Between the lower flange of a vacuum valve and the ring that carries its seat, a short straight passage is needed. Both neighbours are stainless steel and have round sockets of 254.6 mm; with the lower socket's floor as datum, the upper floor is 104 mm above it. Gas needs a clear bore of at least 240 mm. The passage holds high vacuum against the atmosphere, carries up to 850 N of valve weight, and is baked at 100 °C. Both ends must be joined gas-tight from inside. The yearly need is 120.

A plain tube does this job: 254 mm outside, 3 mm wall and 104 mm long. It fills the distance between the socket floors and has 0.3 mm round it at each end.

The bore is 248 mm, 8 mm more than the gas needs. Atmosphere stresses the wall by only 0.1013 × 254 / (2 × 3) = 4.3 MPa, and the weight adds 850 / 2,366 = 0.4 MPa.

I roll it from 304 sheet, weld one seam and round it on a mandrel. The flat blank is π × 251 = 789 mm long, and this cut length sets the finished diameter for the sockets. 304 welds to both neighbours without a change of metal. There are no steps or holes, so nothing inside traps gas.

The model, in OpenSCAD:

```openscad
// Neck.

$fn = 360;

CF_TUBE_Z = 9;  // the tube starts this far above the lower flange's outer face
WALL = 3;
TUBE_D = 254;
BORE = TUBE_D - 2 * WALL;
SOCKET = 3;  // depth of the weld sockets
SEAT_RING_Z = 110;
NECK_L = SEAT_RING_Z + SOCKET - CF_TUBE_Z;

eps = 0.01;

// A ring from z upward.
module ring(outside, bore, z, height) {
    translate([0, 0, z])
        difference() {
            cylinder(d = outside, h = height);
            translate([0, 0, -eps])
                cylinder(d = bore, h = height + 2 * eps);
        }
}

ring(TUBE_D, BORE, 0, NECK_L);
```
